- Hard form under the rubber skins of a robot thumb. It carries the grip, up to 80 N, and keeps it off the moving parts.
- Origin: thumb's root axis; y to the back, z to the tip.
- Inside: metal body 14 mm wide, y 5.5 to 21, up to z 34.8. From there two rails, 16 mm over both and 7.4 mm deep, centred at y 13, run to the tip joint at z 74. A moving bar and the motor's lead lie on the palm side.
- The body has an M1.6 thread in its side at x −7, y 7.4, z 20.2.
- Outside: skins with oval insides, 29.2 × 31.4 mm at z 10, 20.4 × 23.2 mm at z 29 and 19.2 × 20.3 mm at z 62. They part near z 30. The lower one must not creep toward the tip.
- Fitted over the tip, after the metal parts and before the skins. 500 a year.

The skins fix the outside: a bulb at the root, 29 mm wide, that narrows toward both ends. A mould core could not leave that hollow in one piece. At 500 a year I print it in PA12 powder instead.

The wall is 1 mm. Inside, lands thicken it where it meets the body and the rails, so the grip passes into metal there and not into the bar or the lead. A passage of 16.3 × 7.7 mm lets the shell slide over the rails with 0.15 mm of play all round.

It ends at z 68, short of the tip joint, and at the root it is cut back so the thumb can bend. The outside is 0.1 mm oversize, so the skins grip it.

A ridge about 0.4 mm high runs round it just below z 25.2. The lower skin snaps over it, and its lower face, square to the wall, stops the skin from creeping toward the tip. One M1.6 screw, in a 3.5 mm recess, holds the shell.

The part in FreeCAD (millimetres):

```python
"""Thumb shell. The hard form under boot and sleeve. It slides on over the tip, bears on the rails and the body, and roofs the bar and the lead."""

import FreeCAD as App
import Part
from FreeCAD import Vector
from math import cos, hypot, radians, sin

RECESS_D = 3.5
BOSS_D = 5.6
BRACKET_W = 14
PLATE_T = 2
BAY_BACK = 8
BEND_AXIS = (6.5, 51)
THUMB_LEAN = 39
THUMB_SCREW_Y = 13
THUMB_DRIVE_Z = 34.8
THUMB_L = 74
RAIL_W = 16
RAIL_GAP = 13
RAIL_H = 7.4
BOOT_RIM = 12.5
BOOT_RIM_YAW = 8
THUMB_CORE = [(-15.9, 1.5, 10.3, 13.7, 2.0), (-14.2, 5.6, 5.1, 17.8, 2.0), (-10.4, 9.3, 0.3, 21.1, 2.1), (-4.6, 12.3, -4.1, 24, 2.2), (2, 14.3, -6, 25.6, 2.3),
              (10, 14.6, -5.2, 26.2, 2.3), (17, 13.2, -2.5, 26, 2.3), (24, 11.3, 0.1, 25.2, 2.3), (29, 10.2, 1.3, 24.5, 2.3), (45, 9.9, 1.8, 23.2, 2.3),
              (62, 9.6, 2.2, 22.5, 2.4), (74, 9.4, 2.3, 22.3, 2.5), (79, 8.6, 3.2, 20.5, 2.5)]  # the inside of both skins
FORM_WALL, FORM_GRIP, FORM_PLAY, FORM_ENDS, FORM_NOTCH, FORM_SCREW_T = 1, 0.1, 0.15, (-10, 68), -3, 1.5
FORM_BARB_TOP, FORM_BARB_H, FORM_BARB_CONE = 25.2, 0.5, (6, 17, 4)
BELLOWS_MIDDLE = 45.5
THUMB_CLIP_AT = (BRACKET_W / 2, 7.4, 20.2)


def turned(point, angle, about=(0, 0)):
    c, s = cos(radians(angle)), sin(radians(angle))
    return about[0] + point[0] * c - point[1] * s, about[1] + point[0] * s + point[1] * c


def evened(rows, count):
    """Rows at even steps, on curves that pass through the given ones and never overshoot them."""
    steps = [hypot(b[0] - a[0], max(abs(v - u) for u, v in zip(a[1:], b[1:]))) for a, b in zip(rows, rows[1:])]
    rates = [[(v - u) / h for u, v in zip(a, b)] for a, b, h in zip(rows, rows[1:], steps)]
    slopes = [rates[0], *([2 * p * q / (p + q) if p * q > 0 else 0 for p, q in zip(a, b)] for a, b in zip(rates, rates[1:])), rates[-1]]
    out = []
    for i in range(count):
        s, k = i * sum(steps) / (count - 1), 0
        while k < len(steps) - 1 and s > steps[k]:
            s, k = s - steps[k], k + 1
        t, h = s / steps[k], steps[k]
        out.append([(1 + 2 * t) * (1 - t) ** 2 * a + t * (1 - t) ** 2 * h * p + t * t * (3 - 2 * t) * b + t * t * (t - 1) * h * q
                    for a, b, p, q in zip(rows[k], rows[k + 1], slopes[k], slopes[k + 1])])
    return out


def full(angle, fullness):
    """A point of the unit superellipse: fullness 2 is a circle, 4 nearly square."""
    c, s = turned((1, 0), angle)
    reach = (abs(c) ** fullness + abs(s) ** fullness) ** (-1 / fullness)
    return reach * c, reach * s


def limb(rows, count=20):
    """A smooth solid along z through oval sections."""
    sections = []
    for z, half, palm, back, fullness in evened(rows, count):
        unit = [full(225 + 15 * k, fullness) for k in range(24)]
        points = [Vector(half * x, (palm + back) / 2 + (back - palm) / 2 * y, z) for x, y in unit]
        curve = Part.BSplineCurve()
        curve.interpolate(Points=points, PeriodicFlag=True, Parameters=[float(k) for k in range(25)])
        sections.append(Part.Wire([curve.toShape()]))
    return Part.makeLoft(sections, True, False, False, 8)


def thumb_core(inset=0):
    """The room inside the thumb's skins, or a solid so far inside it."""
    return limb([(z, half - inset, palm + inset, back - inset, fullness) for z, half, palm, back, fullness in THUMB_CORE], 32)


def block(width, depth, height, x, y, z):
    """A box that stands on z, centred on x and y."""
    return Part.makeBox(width, depth, height, Vector(x - width / 2, y - depth / 2, z))


BEND = App.Placement(Vector(0, *BEND_AXIS), App.Rotation(Vector(1, 0, 0), -THUMB_LEAN))
FORM_SCREW = Vector(-BRACKET_W / 2, *THUMB_CLIP_AT[1:])
BOOT_MOUTH = App.Placement(Vector(0, BOOT_RIM, BELLOWS_MIDDLE), App.Rotation(Vector(0, 0, 1), BOOT_RIM_YAW))


def boot_barb():
    """The ridge round the thumb's shell that the boot snaps over. Its catching face is a cone, square to the wall."""
    cone = Part.makeCone(*FORM_BARB_CONE, Vector(0, THUMB_SCREW_Y, FORM_BARB_TOP - FORM_BARB_CONE[2]))
    return thumb_core(-FORM_BARB_H).common(cone)


side, back, heads = BRACKET_W / 2 + FORM_PLAY, THUMB_SCREW_Y + BAY_BACK, THUMB_DRIVE_Z + PLATE_T + 2.5

room = thumb_core(FORM_WALL - FORM_GRIP)
for way in (1, -1):
    room = room.cut(block(8, RAIL_H + 3, 40, way * (RAIL_GAP / 2 + 4.2), THUMB_SCREW_Y, heads))
    room = room.cut(block(10, 2 * FORM_WALL, 24, way * (side + 5), THUMB_SCREW_Y + RAIL_H / 2 + FORM_WALL, 10))
room = room.cut(Part.makeCylinder(BOSS_D / 2, 8, FORM_SCREW, Vector(-1, 0, 0)))

shell = thumb_core(-FORM_GRIP).fuse(boot_barb())

# the part beyond the boot's rim, between the two ends
beyond_rim = Part.makeBox(200, 200, 200, Vector(-100, 0, -100))
beyond_rim.Placement = BEND.inverse() * BOOT_MOUTH
shell = shell.common(beyond_rim)
shell = shell.common(block(200, 200, FORM_ENDS[1] - FORM_ENDS[0], 0, 0, FORM_ENDS[0]))

shell = shell.cut(room)
shell = shell.cut(block(RAIL_W + 2 * FORM_PLAY, RAIL_H + 2 * FORM_PLAY, 2 * THUMB_L, 0, THUMB_SCREW_Y, -THUMB_L))
shell = shell.cut(block(2 * side, 20, 20, 0, back, FORM_NOTCH - 20))

# screw hole and the recess for its head, from outside
screw_top = FORM_SCREW + Vector(-8, 0, 0)
shell = shell.cut(Part.makeCylinder(RECESS_D / 2, 8 - FORM_SCREW_T, screw_top, Vector(1, 0, 0)))
shell = shell.cut(Part.makeCylinder(0.9, 8, screw_top, Vector(1, 0, 0)))

result = shell
Part.show(result)
```
